The index, middle and ring fingertips of a prosthetic hand need a soft gripping surface, 360 a year. The fingertip is a hard plastic segment about 13 mm wide that ends in a dome 34.5 mm from the middle joint's axis, which is the datum. The surface may start 11 mm from that axis, and the segment can give up to 2 mm of depth under its outer skin; the soft surface should end level with that skin. One 1.6 mm screw with a head 3 mm wide and 1.2 mm high is available, 13.4 mm from the axis. The fingertip presses with about 12 N on anything from a wet glass to a sheet of paper, and objects pull the surface toward the end of the finger. Clinics replace it when it wears, so it must come off with a screwdriver.

Silicone grips wet and dry things, stands soap and is easily press-moulded. The pad is 1.4 mm thick, enough to settle round an edge without feeling loose on the finger.

It lies in the segment's recess, flush with the skin, and runs on over the dome, so its end hooks round the fingertip and leaves no edge on the gripping side for an object to lift. The hook doesn't hold against a pull toward the end, because nothing of the segment stands ahead of it. Friction under the pad, which the same 12 N presses onto the segment, takes most of that pull while it is dry there, and the one screw at the root takes the rest. Its head sinks 0.9 mm into a 3.2 mm recess and clamps the 0.5 mm of silicone left under it, so changing a pad takes one screw. The head stands 0.3 mm proud, at the root, away from the fingertip. Only 1.3 mm of silicone lies behind the screw's hole, so a pad with soap under it must still be tried with a pull of 12 N toward the end.

Seven curved grooves, 2.1 mm apart, 0.8 mm wide and 0.4 mm deep, cross the gripping side. They leave edges across the direction of pull and give water somewhere to go. At 0.4 mm they leave 1 mm of silicone under them.

The model, in build123d:

```python
"""Grip tip. A ribbed silicone pad that hooks over the fingertip; one screw holds its root."""

import functools
import math
from bisect import bisect
from itertools import accumulate
from build123d import *

LOW = (Align.CENTER, Align.CENTER, Align.MIN)
CUT, KEEP = Mode.SUBTRACT, Mode.INTERSECT
ALONG_X = Rot(0, 90, 0)
VALLEYS, VALLEY_WIDTH = (-25.5, -7.3, 10.7), 3.5
DISTAL_DOME = 6
PT_CLEAR = 1.8
PT_HEAD = 3
DISTAL = {"long": 34.5, "short": 29.5}
PAD_THICK = 1.4
PAD_SCREW = 13.4
PAD_RIB = 2.1


def sin(degrees):
    return math.sin(math.radians(degrees))


def cos(degrees):
    return math.cos(math.radians(degrees))


def outline(*corners):
    """A flat face through corners (x, y), or (x, y, radius) where one is rounded."""
    face = Face(Wire.make_polygon([c[:2] for c in corners]))
    for x, y, radius in (c for c in corners if len(c) > 2):
        face = face.fillet_2d(radius, [face.vertices().sort_by_distance((x, y, 0))[0]])
    return face if face.normal_at().Z > 0 else -face


def across(face, y0, y1):
    """A side view (X, Z) extruded along Y."""
    return Solid.extrude(Pos(0, y0, 0) * (Plane.XZ * face), (0, y1 - y0, 0))


def turned(*profile):
    """A piece revolved about Z from its half section (diameter, z)."""
    with BuildPart() as part:
        with BuildSketch(Plane.XZ):
            add(outline(*((d / 2, *rest) for d, *rest in profile)))
        revolve(axis=Axis.Z)
    return part.part


def section(x, y0, y1, z0, z1, above, below, mid, tilt, dip, flute, points=12):
    """The outline across X, widest at height mid. above, below: 2 an ellipse, 5 nearly square.
    The top rises by tilt toward y1 and sinks by dip in its middle; flute is the depth of the valleys between the knuckles."""
    edges = []
    for high, power, top in ((z1 - mid, above, 1), (z0 - mid, below, 0)):
        fine = []
        for k in range(241):
            u = math.copysign(abs(cos(k * 0.75)) ** (2 / power), 120 - k)
            y, rise = (y0 + y1 + (y1 - y0) * u) / 2, abs(sin(k * 0.75)) ** (2 / power) if 0 < k < 240 else 0
            valley = flute * sum(math.exp(-abs((y - at) / VALLEY_WIDTH) ** 1.6) for at in VALLEYS)
            fine.append(Vector(x, y, mid + rise * (high + (tilt * u - dip * (1 - u * u) ** 2 - valley / 3 if top else valley))))
        run = [0, *accumulate((b - a).length for a, b in zip(fine, fine[1:]))]
        spots = [(bisect(run, s := run[-1] * k / points) - 1, s) for k in range(1, points)]
        through = [fine[0], *(fine[i] + (fine[i + 1] - fine[i]) * ((s - run[i]) / (run[i + 1] - run[i])) for i, s in spots), fine[-1]]
        ways = [Vector(0, 0, math.copysign(run[-1] / points, way * high)) for way in (1, -1)]
        edges.append(Edge.make_spline(through, ways, parameters=list(range(points + 1)), scale=False))
    return Wire(edges)


def filled(row):
    """A row with what it leaves off."""
    fullness = row[5] if isinstance(row[5], tuple) else (row[5], row[5])
    return (*row[:5], *fullness, row[6] if len(row) > 6 else (row[3] + row[4]) / 2, *(*row[7:], 0, 0, 0)[:3])


def dome(row, depth):
    """Rows that close an end over depth."""
    x, y0, y1, z0, z1, above, below, mid = row[:8]
    y = (y0 + y1) / 2
    return [(x + depth * (1 - math.sqrt(1 - f * f)), y + (y0 - y) * f, y + (y1 - y) * f, mid + (z0 - mid) * f, mid + (z1 - mid) * f, above, below, mid, 0, 0, 0)
            for f in (0.1, 0.25, 0.4, 0.55, 0.7, 0.8, 0.9, 0.96, 1)]


def even(rows, count):
    """Rows at even steps, on curves through the given ones that never overshoot them."""
    steps = [math.hypot(b[0] - a[0], max(abs(v - u) for u, v in zip(a[1:5], b[1:5]))) for a, b in zip(rows, rows[1:])]
    rates = [[(v - u) / h for u, v in zip(a, b)] for a, b, h in zip(rows, rows[1:], steps)]
    slopes = [rates[0], *([2 * p * q / (p + q) if p * q > 0 else 0 for p, q in zip(a, b)] for a, b in zip(rates, rates[1:])), rates[-1]]
    out = []
    for i in range(count):
        s, k = i * sum(steps) / (count - 1), 0
        while k < len(steps) - 1 and s > steps[k]:
            s, k = s - steps[k], k + 1
        t, h = s / steps[k], steps[k]
        out.append([(1 + 2 * t) * (1 - t) ** 2 * a + t * (1 - t) ** 2 * h * p + t * t * (3 - 2 * t) * b + t * t * (t - 1) * h * q
                    for a, b, p, q in zip(rows[k], rows[k + 1], slopes[k], slopes[k + 1])])
    return out


def laid(rows, wall=0, start=0, end=0, count=18):
    """The rows of a body, wall further in, with domes of depth start and end."""
    rows = [filled(r) for r in rows]
    near = [(rows[max(k - 1, 0)], rows[min(k + 1, len(rows) - 1)]) for k in range(len(rows))]
    rows = [(r[0], *(r[i] + wall * math.hypot(1, (b[i] - a[i]) / (b[0] - a[0])) * (1 if i % 2 else -1) for i in range(1, 5)), *r[5:]) for r, (a, b) in zip(rows, near)]
    if start:
        rows = dome((rows[0][0] + wall, *rows[0][1:]), start - wall) + rows[1:]
    if end:
        rows = rows[:-1] + dome((rows[-1][0] - wall, *rows[-1][1:]), wall - end)[::-1]
    return even(rows, count)


@functools.cache
def body(rows, wall=0, start=0, end=0, count=18, points=12):
    """A smooth solid along X through rows; with wall, the same solid so much further in (further out, if negative)."""
    return Solid.make_loft([section(*r, points) for r in laid(rows, wall, start, end, count)])


def seat(solid, start, way):
    """The place where a ray from inside leaves a solid, with Z along the outward normal and X toward the fingers."""
    point, normal = max(solid.find_intersection_points(Axis(start, way)), key=lambda hit: (hit[0] - Vector(start)).dot(Vector(way)))
    return Plane(point, x_dir=Vector(1, 0, 0) - normal * normal.X, z_dir=normal).location


def distal_body(size, wall=0):
    length = DISTAL[size]
    rows = ((-8, -6.7, 6.7, -7.6, 7, 3.2), (2, -6.7, 6.7, -7.6, 7, 3.2), (11, -6.6, 6.6, -7.6, 6.4, 2.8), (length - 12, -6.5, 6.5, -7, 4.8, 2.7), (length, -6.2, 6.2, -6.2, 3.2, 2.6))
    return body(rows, wall, end=DISTAL_DOME, count=22)


def pad_zone(size):
    length = DISTAL[size]
    return across(outline((11.2, 10), (11.2, 3.4, 1), (15.5, 0.6, 8), (length + 2, -3.9), (length + 2, 10)), -9, 9)


def pad_screw_seat(size):
    return seat(distal_body(size), (PAD_SCREW, 0, 0), (0, 0, 1)) * Pos(0, 0, -0.9)


def chevrons(first, last, axis_z):
    """Nested cones that cut the ribs of a grip tip."""
    count = int((last - first) / PAD_RIB)
    return [Pos(0, 0, axis_z) * ALONG_X * turned((1, x), (28, x + 9.5), (28, x + 10.3), (1, x + 0.8)) for x in (first + k * PAD_RIB for k in range(count))]


size = "long"

with BuildPart() as pad:
    add(distal_body(size))
    add(pad_zone(size), mode=KEEP)
    add(Compound(chevrons(PAD_SCREW + 0.6, DISTAL[size] - 4, 7.5)) - distal_body(size, 0.4), mode=CUT)
    add(distal_body(size, PAD_THICK), mode=CUT)
    with Locations(pad_screw_seat(size)):
        Cylinder(PT_HEAD / 2 + 0.1, 3, align=LOW, mode=CUT)
        Cylinder(PT_CLEAR / 2, 4, mode=CUT)

result = pad.part
```
